- In a hand-operated lift, a mast section comes to rest on two of these when it is lowered. Each lift has four, so 6,000 are needed a year.
- It sits in an aluminium track, 50 mm between two flanges 6 mm thick. Both flanges are flat for 18 mm from the track's open edge; an R3 corner follows.
- One flange has a 9 mm hole, 9 mm from that edge. This hole is the datum.
- An aluminium roller, 49 mm in diameter and 20.5 wide, lands on the part. Its axis lies 25 mm from the flange, and its lowest point must stop 15 mm above the hole's axis.
- Load: 2.5 kN straight down, if the rope goes slack under a full load.
- Outdoors, wet and dusty.

A plain block does this: 18 × 40 mm 6061-T6 bar, sawn 30 mm long, drilled, tapped M8 and tumbled. Aluminium doesn't rust in the track.

The 18 mm width uses the whole flat and stays off the corner radius. Of the 40 mm depth, 25 reaches the roller's line and 15 lies beyond it. The thread runs through the middle of the 30 mm height, which puts the top face 15 mm above the hole.

One screw is enough, because the roller lands in line with it and doesn't turn the block. The load's 25 mm lever gives 62.5 N m, which the 30 mm foot turns into about 4.2 kN of pull on the screw. Contact pressure under the roller is about 270 MPa, well below the 440 or so at which the alloy begins to yield.

The model, in CadQuery:

```python
"""Down stop."""

import cadquery as cq

STOP_W = 18
STOP_DEEP = 40
DOWN_STOP_H = 30

DOWN_STOP_TAP_D = 8

result = (
    cq.Workplane("XY")
    .rect(STOP_W, DOWN_STOP_H)
    .circle(DOWN_STOP_TAP_D / 2)
    .extrude(-STOP_DEEP)
)
```
